- The floor of a truck's hydraulic oil tank, and what holds the tank down. Full, with its valves on top, the tank weighs about 50 kg and stands 0.6 m tall.
- Tank wall: a square tube, 250 mm outside, standing on this part. The joint must be oil-tight.
- Underneath: a flat 12 mm steel shelf that can be drilled and tapped.
- Obstacles, from the tank's centre (x forward, y outward):
  - a pump stand and cable slot from x = 134 onward;
  - a 40 mm square post filling the corner behind x = −144 and inward of y = −142;
  - another post, set at 45°, centred at x = −62, y = 178 and reaching 28 mm each way.
- Mineral oil, vibration, indoor use.
- 150 a year.

The tank can't be screwed down from inside, so its floor has to reach out past the walls. Obstacles close off the front and two other spots, so I use the outer side and the rear.

I laser-cut the floor from 6 mm S235. It is a 264 mm square, so 7 mm shows all round the tube as a ledge for a continuous fillet weld. Its front edge, at 132 mm, stays 2 mm clear of the cable slot.

Two ears reach out to 160 mm. The outer one begins forward of the slanted post and has two 9 mm holes, at x = 20 and 90, y = 145. The rear one has a single hole at x = −145, y = −80, well clear of the corner post. Three M8 screws hold the tank down. Their triangle is slim, 70 mm wide at its outer end and about 300 mm long, and the tank's centre lies some 40 mm outside it. But the tank stands on its whole floor, and whichever way it tips, at least one screw pulls about 140 mm or more from the edge it tips over. Three points also don't twist the floor if the shelf isn't quite flat.

CAD program (FreeCAD, mm):

```python
"""Tank base."""

import math
import FreeCAD as App
import Part
from FreeCAD import Vector

CLEAR = {3: 3.4, 4: 4.5, 5: 5.5, 6: 6.6, 8: 9, 10: 11, 12: 13.5, 16: 17.5}
THIN_T = 6
TANK = 250
TANK_SCREWS = [(20, 145), (90, 145), (-145, -80)]


def contour(*corners):
    """A closed outline as a face; a corner's third number rounds it."""
    runs = []
    for k, corner in enumerate(corners):
        here, before, after = (Vector(c[0], c[1], 0) for c in (corner, corners[k - 1], corners[(k + 1) % len(corners)]))
        a, b, r = (before - here).normalize(), (after - here).normalize(), corner[2]
        half = a.getAngle(b) / 2
        middle = (a + b).normalize()
        runs.append([here + a * (r / math.tan(half)), here + middle * (r / math.sin(half) - r), here + b * (r / math.tan(half))])
    edges = []
    for run, following in zip(runs, runs[1:] + runs[:1]):
        edges.append(Part.Arc(*run).toShape())
        edges.append(Part.LineSegment(run[-1], following[0]).toShape())
    return Part.Face(Part.Wire(edges))


half, ear = TANK / 2 + 7, TANK / 2 + 35
outline = contour(*[(u, v, 12) for u, v in ((half, -half), (half, half), (108, ear), (2, ear), (-24, half), (-half, half), (-half, -30), (-ear, -58), (-ear, -104), (-half, -half))])
p = outline.extrude(Vector(0, 0, THIN_T))
for x, y in TANK_SCREWS:
    p = p.cut(Part.makeCylinder(CLEAR[8] / 2, THIN_T + 2, Vector(x, y, -1)))

result = p
Part.show(result)
```
